A clear cover is wanted for the two headlights of a toy quadcopter, 400,000 a year. It also has to hold the lamp.

Datum: the lamp's axis and the body's outer face.

- The window is 7.5 mm wide, and 7.6 at its lower corners. It runs from 3.2 mm below the axis to 2.05 mm above, with its corners cut by 1 mm. Its sides widen inward at 20°.
- The window is split between two body halves, 1.95 mm below the axis. The cover goes into the lower half from above, before the upper one closes.
- Behind the window, two ribs stand 2.7 to 3.6 mm each side of the axis, starting 1.3 mm in from the face.
- The lamp is a 3.0 mm LED, 5.16 mm long, with a 3.8 mm flange 1 mm thick at its back. It goes in from behind.

A knock on the nose must not push the cover in, nor may it fall out.

Clear PC takes knocks that would crack a more brittle clear plastic, and one moulding can be both window and lamp holder.

The plate is 1.2 mm thick and 7.3 to 7.5 mm wide at its face. Its sides follow the window's 20°, so it is wider at the back and can't fall out forward; the ribs behind its ends stop it going in. A bevelled front stands 0.3 mm proud, with a low 3.2 mm dome on the lamp's axis.

Two jaws reach back 4.3 mm from the plate with a 3.04 mm bore, which leaves a little room for glue. The LED's flange seats on their ends and sets its depth, with 0.1 mm between its tip and the plate. The jaws span 5 mm, so they pass between the ribs. Everything but the dome's upper edge draws along the lamp's axis, and the mould parts at the plate's back. The flat front ends 1.35 mm above the axis and the dome reaches 1.6 mm, so it overhangs the bevel by 0.25 mm and would catch in the mould. The dome must shrink to 2.6 mm across.

The model, in build123d:

```python
"""Headlight lens. The origin is on the lamp's axis at the body's outer face; z runs into the body, and y is up."""

import math
from build123d import *

DRAFT = 1
RIB_DRAFT = 0.5
SPLIT_Z = 18  # where the body's halves meet; this, LENS_Z and LAMP_Z are heights above the floor under the toy
PLAY = 0.1
LENS_WIDTH, LENS_Z, LENS_T, LENS_CORNER, LENS_TAPER = 7.3, (16.8, 21.9), 1.2, 1.0, 20
LENS_BEVEL = (0.6, 0.3)
LENS_BOSS = (3.2, 0.3)
JAW_D, JAW_HEIGHT, LENS_PLAY = 5, 2.6, 0.04  # two jaws on the lens's back hold the LED; the play is for glue
LED_D = 3
LED_FLANGE_D = 3.8
LED_FLANGE_T = 1
LED_LENGTH = 5.16
LAMP_Z = SPLIT_Z + LED_FLANGE_D / 2 + 0.05
LED_BACK = LENS_T + LED_LENGTH + PLAY  # from the lens's face to the back of the flange
UP = Vector(0, 0, 1)


def tan(degrees):
    return math.tan(math.radians(degrees))


def both_sides(half):
    """The whole outline of a half plan."""
    return [*half, *[(-p[0], *p[1:]) for p in reversed(half) if p[0]]]


def plan(outline, z, inset=0.0):
    """A level face, inset from an anticlockwise outline of x, y and corner radius."""
    points, moved, radii = [Vector(x, y, z) for x, y, _ in outline], [], []
    for k, (*_, radius) in enumerate(outline):
        before, after = (points[k] - points[k - 1]).normalized(), (points[(k + 1) % len(points)] - points[k]).normalized()
        moved.append(points[k] + UP.cross(before + after) * (inset / (1 + before.dot(after))))
        radii.append(radius and max(radius - math.copysign(1, before.cross(after).Z) * inset, 0.4))
    face = Face(Wire.make_polygon(moved))
    for corner, radius in zip(moved, radii):
        if radius:
            face = face.fillet_2d(radius, [face.vertices().sort_by_distance(corner)[0]])
    return face


def oblong(x0, x1, y0, y1, z, radius=0):
    return plan([(x0, y0, radius), (x1, y0, radius), (x1, y1, radius), (x0, y1, radius)], z)


def profile(plane, points):
    return Face(Wire.make_polygon([plane.from_local_coords(p) for p in points]))


def drafted(face, height, angle=DRAFT):
    """A level face drawn up or down by height; it narrows by the angle as it goes."""
    way = UP * math.copysign(1, height)
    solid = Solid.extrude(face, way * abs(height))
    return solid.draft([f for f in solid.faces() if abs(f.normal_at().Z) < 0.01], Plane(face.center(), z_dir=way), angle)


def rib(x0, x1, y0, y1, tip, root):
    """A rib of that plan at its tip, which thickens toward its root."""
    return drafted(oblong(x0, x1, y0, y1, tip), root - tip, -RIB_DRAFT)


def boss(d, tip, root):
    """A round boss or core on the z axis, d across at its tip."""
    return Solid.make_cone(d / 2, d / 2 + abs(root - tip) * tan(RIB_DRAFT), abs(root - tip), Plane((0, 0, tip), z_dir=(0, 0, root - tip)))


def lens_outline(z, wider=0.0, taller=0.0):
    half, (low, high) = LENS_WIDTH / 2 + wider, (LENS_Z[0] - LAMP_Z - taller, LENS_Z[1] - LAMP_Z + taller)
    return profile(Plane.XY.offset(z), both_sides([(half - LENS_CORNER, low), (half + 0.1, low + LENS_CORNER), (half, high - LENS_CORNER), (half - LENS_CORNER, high)]))


def lens_form(grow=0.0):
    """A headlight lens along +z from its face: wider at the back, so that it can't fall out of its window."""
    with BuildPart() as lens:
        for z in (-6 * grow, LENS_T + grow):
            add(lens_outline(z, grow + z * tan(LENS_TAPER), grow))
        loft(ruled=True)
    return lens.part


(inset, proud), (dome_d, dome), seat = LENS_BEVEL, LENS_BOSS, LED_BACK - LED_FLANGE_T
with BuildPart() as jaws:  # the LED's flange seats on their ends
    add(boss(JAW_D, seat, LENS_T))
    add(rib(-JAW_D, JAW_D, -JAW_HEIGHT / 2, JAW_HEIGHT / 2, seat, LENS_T), mode=Mode.INTERSECT)
    add(boss(LED_D + LENS_PLAY, LENS_T, seat), mode=Mode.SUBTRACT)
with BuildPart() as lens:
    add(lens_form())
    loft([lens_outline(0), lens_outline(-proud, -inset, -inset)], ruled=True)
    with BuildSketch(Plane.XZ):  # a low dome on the LED's axis
        with BuildLine():
            Polyline((dome_d / 2, -proud), (0, -proud), (0, -proud - dome))
            TangentArc((0, -proud - dome), (dome_d / 2, -proud), tangent=(1, 0))
        make_face()
    revolve(axis=Axis.Z)
    add(jaws.part)

result = lens.part
```
